Design the body of a robot torch's collision sensor. It also carries 350 A from rear cap to terminal. X runs forward on its axis, from the robot clamp's rear face.

- Insulating sleeve, bore 33, X −4 to 50.
- Rear cap, M26 × 1.5, 24 mm long, from X = −4.
- Spring Ø22, X 21 to 95, 540 N.
- Guide Ø31.94, X 76 to 99, slides back 5 mm and must not turn.
- Socket Ø40.7, rear face X = 99; stop it after 4 mm.
- Seat cap, M45 × 1, skirt from X = 111.5, landing on the front end at X = 122.
- Side −Y, flat 26 mm off axis: cover 60 × 30 mm about X = 81, M3 at ±24.5 mm; switch, M2 at X = 92, Z = −6.25 and 3.25; the guide's Ø7 dog comes out at X = 80, Z = 0.8.
- Top: M10 terminal at X = 65.

A crash bends it by 43 N·m at the clamp's front, X = 37. 300 a year.

Guide, socket and seat cap must share one axis, so both sliding bores and the M45 thread are turned in one chucking. 6061 conducts well and is light on the wrist. Nickel plating keeps its contact faces conductive, where anodising would insulate them.

The bores step up toward the front: 24.5 mm for the spring, 32 for the guide, 41 for the socket. The last shoulder lies at X = 95, so the socket stops after exactly 4 mm.

The Ø52 body leaves 5.5 mm round the socket, and 3.5 mm at the flat on top. The front M3 hole lies over the socket's bore. At 7.5 mm deep it would break through by 2 mm, and a burr or a long screw could jam the socket, so that the sensor could not give way. Both cover holes therefore end blind at 4 mm, with 3 mm of thread. That leaves 1.5 mm over the socket, and 0.7 mm at the drill's point. The cover's designer is asked for M3 × 10 screws instead of M3 × 12: they reach 2.5 mm into the housing, five turns, which is enough for a light cover. An M3 × 12 would reach 4.5 mm, and so bottom before it clamps. The thinnest wall that carries load is 1.35 mm, at the thread's undercut. There 100 N at the nozzle and the spring together give about 23 N/mm², so it is ample. The journal sees about 19.

A flat on top, 24 mm off the axis, seats the terminal and leaves nearly 12 mm of M10 thread above the spring's bore. The switch side is a milled pad. Its slot, 15.2 × 7.6 mm, lets the dog travel and keeps the guide from turning.

The part in OpenSCAD (millimetres):

```openscad
// Sensor housing.

$fn = 180;
eps = 0.01;

PITCH = [[2, 0.4], [3, 0.5]];
EDGE = 0.5;  // lead-in and edge chamfer
SLEEVE_REAR = -4;
BODY_REAR = 50;
BODY_FRONT = 111;
BODY_D = 52;
JOURNAL_D = 33;
TERMINAL_X = 65;
TERMINAL_Z = 24;
SWITCH_PAD_Y = 26;
PAD_BLEND = 8.5;  // radius between the round body and the switch pad
PIVOT = 110.5;
HOUSING_FRONT = 122;
RETREAT = 4;
SOCKET_D = 41;
SOCKET_REAR = -11.5;
GUIDE_D = 32;
GUIDE_L = 23;
SPRING_BORE = 24.5;
SLIDE_PLAY = 0.06;
GUIDE_TRAVEL = 5;
GUIDE_X = PIVOT + SOCKET_REAR - GUIDE_L;
SOCKET_BORE_X = PIVOT + SOCKET_REAR - RETREAT;
CAP_THREAD = 26;
CAP_THREAD_END = 23;
SEAT_THREAD = 45;
SEAT_EDGE = 0.7;
SOCKET_EDGE = 0.3;
GROOVE_W = 2;
GROOVE_D = SEAT_THREAD - 1.3;
DOG_X = 80;
DOG_D = 7;
// the slot keeps the guide from turning, and so the dog on one spot of the switch's lever
DOG_SLOT_L = 15.2;
DOG_SLOT_W = 7.6;
DOG_THROW = 0.8;
COVER_X = 81;
COVER_W = 30;
COVER_SCREW_DX = 49;
COVER_TAP = 3;  // the front cover hole so ends 1.5 short of the socket's bore
SWITCH_TAP = 5.4;
SWITCH_X = DOG_X + DOG_D / 2 + 8.5;
SWITCH_Z = -1.5;
SWITCH_HOLE_DZ = 9.5;

// A body turned about X, from points (x, diameter).
module turned(points) {
    rotate([0, 90, 0])
        rotate_extrude()
            polygon([for (p = points) [p[1] / 2, p[0]]]);
}

// The journal at the rear, and the seat thread with its groove at the front.
module journal_and_seat() {
    journal = JOURNAL_D - SLIDE_PLAY;
    turned([
        [SLEEVE_REAR, 0],
        [SLEEVE_REAR, journal - 2 * EDGE],
        [SLEEVE_REAR + EDGE, journal],
        [BODY_REAR + 1, journal],
        [BODY_REAR + 1, GROOVE_D],
        [BODY_FRONT + GROOVE_W, GROOVE_D],
        [BODY_FRONT + GROOVE_W, SEAT_THREAD],
        [HOUSING_FRONT - SEAT_EDGE, SEAT_THREAD],
        [HOUSING_FRONT, SEAT_THREAD - 2 * SEAT_EDGE],
        [HOUSING_FRONT, 0]
    ]);
}

// The stepped bore for cap, spring, guide and socket.
module bore() {
    turned([
        [SLEEVE_REAR - eps, 0],
        [SLEEVE_REAR - eps, CAP_THREAD + 2 * EDGE],
        [SLEEVE_REAR, CAP_THREAD + 2 * EDGE],
        [SLEEVE_REAR + EDGE, CAP_THREAD],
        [CAP_THREAD_END, CAP_THREAD],
        [CAP_THREAD_END, SPRING_BORE],
        [GUIDE_X - GUIDE_TRAVEL, SPRING_BORE],
        [GUIDE_X - GUIDE_TRAVEL, GUIDE_D],
        [SOCKET_BORE_X - EDGE, GUIDE_D],
        [SOCKET_BORE_X, GUIDE_D + 2 * EDGE],
        [SOCKET_BORE_X, SOCKET_D],
        [HOUSING_FRONT - SOCKET_EDGE, SOCKET_D],
        [HOUSING_FRONT, SOCKET_D + 2 * SOCKET_EDGE],
        [HOUSING_FRONT + eps, SOCKET_D + 2 * SOCKET_EDGE],
        [HOUSING_FRONT + eps, 0]
    ]);
}

// The housing's section: round, with a flat for the terminal and a pad for the switch.
module body_outline() {
    difference() {
        offset(r = -PAD_BLEND) offset(delta = PAD_BLEND) union() {
            circle(d = BODY_D);
            translate([-SWITCH_PAD_Y, -COVER_W / 2])
                square([SWITCH_PAD_Y, COVER_W]);
        }
        translate([-BODY_D / 2, TERMINAL_Z])
            square(BODY_D);
    }
}

// A blind thread in the switch pad, with its core hole two pitches deeper.
module tapped_hole(x, z, size, depth) {
    pitch = lookup(size, PITCH);
    translate([x, -SWITCH_PAD_Y - eps, z])
        rotate([-90, 0, 0]) {
            cylinder(d = size, h = depth + eps);
            cylinder(d = size - pitch, h = depth + 2 * pitch + eps);
        }
}

module dog_slot() {
    translate([DOG_X - GUIDE_TRAVEL / 2, 0, DOG_THROW])
        rotate([90, 0, 0])
            linear_extrude(SWITCH_PAD_Y + eps)
                hull()
                    for (side = [-1, 1])
                        translate([side * (DOG_SLOT_L - DOG_SLOT_W) / 2, 0])
                            circle(d = DOG_SLOT_W);
}

difference() {
    union() {
        journal_and_seat();
        translate([BODY_REAR, 0, 0])
            rotate([90, 0, 90])
                linear_extrude(BODY_FRONT - BODY_REAR)
                    body_outline();
    }
    bore();
    translate([TERMINAL_X, 0, 0])
        cylinder(d = 10, h = TERMINAL_Z + eps);
    dog_slot();
    for (side = [-1, 1]) {
        tapped_hole(COVER_X + side * COVER_SCREW_DX / 2, 0, 3, COVER_TAP);
        tapped_hole(SWITCH_X, SWITCH_Z + side * SWITCH_HOLE_DZ / 2, 2, SWITCH_TAP);
    }
}
```
